We have a gear that must turn round a fixed post. Heights are from the gearbox deck; the post is on the gear's own axis.

The post is 7.2 mm across up to 4.1 mm, then 4.8 across to 5.2, with a 4 mm bush flange on it up to 5.5. The gear's own pinion runs on a pin above: its stump, where the pinion's teeth are turned down to 3.84 mm across and so grip as serrations, reaches from 5.55 to a shoulder at 6.95, and enters from above.

The driver stands 9 mm away: 10 teeth, module 0.3, 20 degrees, shift +0.4, teeth from 1.3 to 3.15. The step is 5:1 and the backlash 0.03 mm, 0.01 of it on the driver. On that same axis a wide wheel fills the space below 1.3, and a pinion 7.3 mm across starts at 3.2. Load is 0.10 N m at stall, speed 700 rpm, in grease. Make 50,000 a year.

The teeth must lie low and the pinion high, with a post between, so the wheel becomes a hat: a toothed brim, a hollow crown over the post, and a bore in the top.

The brim has 50 teeth and lies from 1.7 to 2.9 mm, clear of the gears below and above. Its tooth load is 0.10 / 0.0075 = 13 N, or 37 MPa over 1.2 x 0.3 mm before tooth form. Brass carries that, and this shape needs a lot of turning, which brass makes quick.

The crown is 7.8 mm inside, leaving 0.3 mm round the post, and 9.8 mm outside, leaving 0.45 mm to the next pinion. Its 1.2 mm top has a 3.8 mm bore, 0.04 mm tight on the stump. Crown, rim and bore are turned in one chucking, so the teeth run true to the pin.

The model, in CadQuery:

```python
"""Second wheel. Hat-shaped, to sit over the post. Z counts from the underside of the servo; the gearbox deck is at z = 23.7."""

import math
import cadquery as cq

LEAD_IN = 0.3
PRESSURE_ANGLE = 20
MODULE, TEETH, SHIFT, BACKLASH, Z0, Z1 = 0.3, 50, -0.4, 0.02, 25.4, 26.6
SECOND_BORE = 3.8
CROWN_D, CROWN_BORE, CROWN_ROOM_Z, CROWN_Z = 9.8, 7.8, 29.45, 30.65
EDGE = 0.1

pitch_radius = MODULE * TEETH / 2
tip_radius = pitch_radius + MODULE * (1 + SHIFT)
root_radius = pitch_radius - MODULE * (1.25 - SHIFT)


def polar(radius, angle):
    return radius * math.cos(math.radians(angle)), radius * math.sin(math.radians(angle))


def tooth_gaps():
    """The gaps between the involute teeth of a spur gear, with a tooth on +X, from the gear's lower face to its upper face."""
    pressure = math.radians(PRESSURE_ANGLE)
    base, root, tip = pitch_radius * math.cos(pressure), root_radius, tip_radius
    at_pitch = (math.pi / 2 - 2 * SHIFT * math.tan(pressure) + BACKLASH / MODULE) / TEETH

    def flank(radius, side):
        roll = math.acos(min(base / radius, 1))
        half_gap = at_pitch - (math.tan(pressure) - pressure) + (math.tan(roll) - roll)
        return polar(radius, side * math.degrees(half_gap))

    foot, past = max(base, root), tip + 0.02
    outline = cq.Workplane("XY").moveTo(*flank(root, -1))
    if root < foot:
        outline = outline.lineTo(*flank(foot, -1))
    outline = (
        outline
        .threePointArc(flank((foot + tip) / 2, -1), flank(past, -1))
        .lineTo(tip + MODULE, 0)
        .lineTo(*flank(past, 1))
        .threePointArc(flank((foot + tip) / 2, 1), flank(foot, 1))
    )
    if root < foot:
        outline = outline.lineTo(*flank(root, 1))
    gap = outline.threePointArc((root, 0), flank(root, -1)).close().extrude(Z1 - Z0).val()
    return (
        cq.Workplane("XY", origin=(0, 0, Z0))
        .polarArray(0, 180 / TEETH, 360, TEETH)
        .eachpoint(lambda loc: gap.moved(loc), True)
    )


bore_r = SECOND_BORE / 2
wheel = (
    cq.Workplane("XZ")
    .polyline([
        (CROWN_BORE / 2, Z0), (tip_radius, Z0), (tip_radius, Z1), (CROWN_D / 2, Z1),
        (CROWN_D / 2, CROWN_Z - LEAD_IN), (CROWN_D / 2 - LEAD_IN, CROWN_Z), (bore_r + 2 * EDGE, CROWN_Z), (bore_r, CROWN_Z - 2 * EDGE),
        (bore_r, CROWN_ROOM_Z), (CROWN_BORE / 2, CROWN_ROOM_Z)])
    .close()
    .revolve(360, (0, 0, 0), (0, 1, 0))
    .cut(tooth_gaps())
)

result = wheel
```
